Each battery needs two connections from a cell's end down to its circuit board, one positive and one negative, so 100,000 a year if one shape serves both. The cell's axis is 11.5 mm above the board, and the solder pad, 11 mm wide and 2.6 mm long, lies just outward of the cell's end. On the positive cell the terminal is an 8 mm cap inside a paper ring, 0.25 mm thick with a 9 mm hole; on the other it is the plain steel end of the can. The second connection stands alongside, 19.1 mm from centre to centre. It carries 2.5 A, is resistance-welded from outside, and must let the cell settle about 0.1 mm on its foam without straining the solder.

One symmetrical shape fits both polarities. Steel strip, 0.25 mm thick and nickel-plated after stamping, welds well to the can and solders to the board.

The tab is 10 mm wide. That leaves 0.5 mm of pad at each side for solder and 9.1 mm to the neighbouring tab. A dimple 0.3 mm deep stands 0.05 mm beyond the paper ring, so it meets the cap; on the bare can it works the same way.

A 4 x 0.8 mm slit in the dimple forces the welding current through the cell's end. It runs up and down the tab, in line with the working current, so 2.3 mm² of steel remains beside it. From axis to board the resistance is under 1 mΩ.

The lower end turns outward into a 3 mm foot with a 0.8 mm inside bend, which gives a little when the cell moves.

CAD program (CadQuery, mm):

```python
"""Cell tab, drawn lying flat: the origin is on the cell's axis, at the strip's inner face; +Y points up from the board, +Z outward from the cell."""

import cadquery as cq

BOARD_T = 1.6
STANDOFF_L = 5
BOARD_TOP = STANDOFF_L + BOARD_T
CELL_D = 18.6
FILM_T = 0.2
PAD_T = 2
LINER_TOP = BOARD_TOP + PAD_T + FILM_T
CELL_Z = LINER_TOP + CELL_D / 2
CELL_RISE = CELL_Z - BOARD_TOP
STRIP_T = 0.25
STRIP_W = 10
STRIP_R = 2
SLIT_W = 0.8
SLIT_L = 4
DIMPLE_D, DIMPLE_H, FOOT_L, FOOT_BEND_R, FOOT_R = 5.5, 0.3, 3, 0.8, 0.5

slit_angle = 90

bend_outer_r = FOOT_BEND_R + STRIP_T
foot_inner_y = STRIP_T - CELL_RISE

# Bent strip, drawn in its edge view
strip = (
    cq.Workplane("YZ")
    .moveTo(STRIP_W / 2, 0)
    .lineTo(bend_outer_r - CELL_RISE, 0)
    .tangentArcPoint((-CELL_RISE, bend_outer_r), relative=False)
    .lineTo(-CELL_RISE, FOOT_L)
    .lineTo(foot_inner_y, FOOT_L)
    .lineTo(foot_inner_y, bend_outer_r)
    .tangentArcPoint((foot_inner_y + FOOT_BEND_R, STRIP_T), relative=False)
    .lineTo(STRIP_W / 2, STRIP_T)
    .close()
    .extrude(STRIP_W / 2, both=True)
)

# Rounded corners of the tab and the foot
strip = strip.edges("|Z and >Y").fillet(STRIP_R)
strip = strip.edges("|Y and >Z").fillet(FOOT_R)

# Dimple, pressed down through the sheet
dimple = cq.Workplane(
    obj=cq.Solid.makeCone(DIMPLE_D / 2, DIMPLE_D / 2 + DIMPLE_H, DIMPLE_H)
)
strip = strip.union(dimple.translate((0, 0, -DIMPLE_H)))
strip = strip.cut(dimple.translate((0, 0, STRIP_T - DIMPLE_H)))

# Slit in the dimple floor
slit = cq.Workplane("XY").slot2D(SLIT_L, SLIT_W, slit_angle).extrude(-DIMPLE_H)
result = strip.cut(slit)
```
